Inside an oil-filled arm joint, one shaft joins motor, reducer input, brake and angle sensor. It turns at up to 800 rpm and carries up to 2.3 N m. Distances are from its front end. At 0 to 5 mm it slides blind into a ball bearing of 10 mm bore, then passes a 16.5 mm opening. The reducer's input, 14 mm bore with an M4 set screw at 50.9 mm, sits from 33.8 to 54 mm and goes on from the front. The motor's magnet ring, 51 mm bore and 17 mm long, is glued on from 54.5 mm, also from the front. A second 10 mm bearing is pressed on from 76 to 81 mm. The brake's disc, with a 10 mm bore that measures 9 mm across its flat, lies at 84 to 87 mm. A 5 mm sensor magnet is glued to the rear end, at 96.5 mm. The need is four a year.

The sensor reads a small magnet on the shaft's end, and a magnetic steel would draw its field away. I therefore turn the shaft from 316. Torque hardly matters: 2.3 N m in a 10 mm section gives 12 MPa.

Everything in front goes on from that end, so the diameters rise from there: 9.99, 11.5, 14 and 50.96 mm. The front journal is ground 0.01 mm under size, because nobody can see it enter its blind bearing. The 11.5 mm neck clears the opening by 2.5 mm all round.

The wide seat leaves 0.04 mm for the magnet ring's glue, and a 54 mm collar stops the ring. The seat's front face stops the reducer's input at 54 mm. A shallow flat under the set screw keeps its burr from jamming the input. Behind, a 10 mm end takes bearing and brake, with a flat 1 mm deep for the disc.

The model, in CadQuery:

```python
"""Large rotor shaft. Its axis is z, which runs to the rear; its front end lies at z = 17.5."""

import math
import cadquery as cq

HOLDER_END = 6
NOSE_PILOT = 3
JOURNAL_PLAY = 0.01  # the ground front journal slides into its bearing, which lies in a blind bore

nose_t = 8
bearing_w = 13
d, ball_w = 10, 5
gear_length, gear_w, gear_p, gear_shaft = 44, 14, 6.2, 14
stack, coils, bore = 13, 5.5, 51
brake_h = 15
chamfer = 0.4

bearing_z = nose_t + NOSE_PILOT
cup_z = bearing_z + bearing_w + 3.5
spline_z = cup_z + gear_length - gear_w - gear_p
holder_z = spline_z + gear_w
rotor_z = holder_z + gear_p + 0.5
wall_z = rotor_z + 2 + stack + coils + 1
brake_z = wall_z + HOLDER_END
encoder_z = brake_z + brake_h
front_ball_z = bearing_z + bearing_w - 1.5 - ball_w
journal, journal_z = d - JOURNAL_PLAY, front_ball_z + ball_w + 0.1
stop, end = rotor_z + stack + 4, encoder_z - 0.5

# half section as (radius, z)
r_journal, r_body, r_gear = journal / 2, (d + 1.5) / 2, gear_shaft / 2
r_rotor, r_stop, r_rear = (bore - 0.04) / 2, (bore + 3) / 2, d / 2
section = [
    (0, front_ball_z + round(3 / 2 * math.sqrt(3), 3)),  # the point and the rim of a 60 degree centre
    (3 / 2, front_ball_z),
    (r_journal - chamfer, front_ball_z),
    (r_journal, front_ball_z + chamfer),
    (r_journal, journal_z),
    (r_body, journal_z),
    (r_body, spline_z - 3),
    (r_gear - chamfer, spline_z - 3),
    (r_gear, spline_z - 3 + chamfer),
    (r_gear, rotor_z - 0.5),
    (r_rotor - chamfer, rotor_z - 0.5),
    (r_rotor, rotor_z - 0.5 + chamfer),
    (r_rotor, stop),
    (r_stop, stop),
    (r_stop, stop + 1),
    (r_body, stop + 1),
    (r_body, wall_z),
    (r_rear, wall_z),
    (r_rear, end - chamfer),
    (r_rear - chamfer, end),
    (0, end),
]
shaft = cq.Workplane("XZ").polyline(section).close().revolve(360, (0, 0, 0), (0, 1, 0))

# flat for the set screw of the reducer's input
shaft = shaft.cut(
    cq.Workplane("XY", origin=(gear_shaft / 2 - 0.5, 0, holder_z + gear_p / 2 - 0.5))
    .box(2, gear_shaft, 5, centered=(False, True, True))
)

# flat for the brake's disc
shaft = shaft.cut(
    cq.Workplane("XY", origin=(d / 2 - 1, 0, brake_z))
    .box(2, d, brake_h, centered=(False, True, False))
)

result = shaft
```
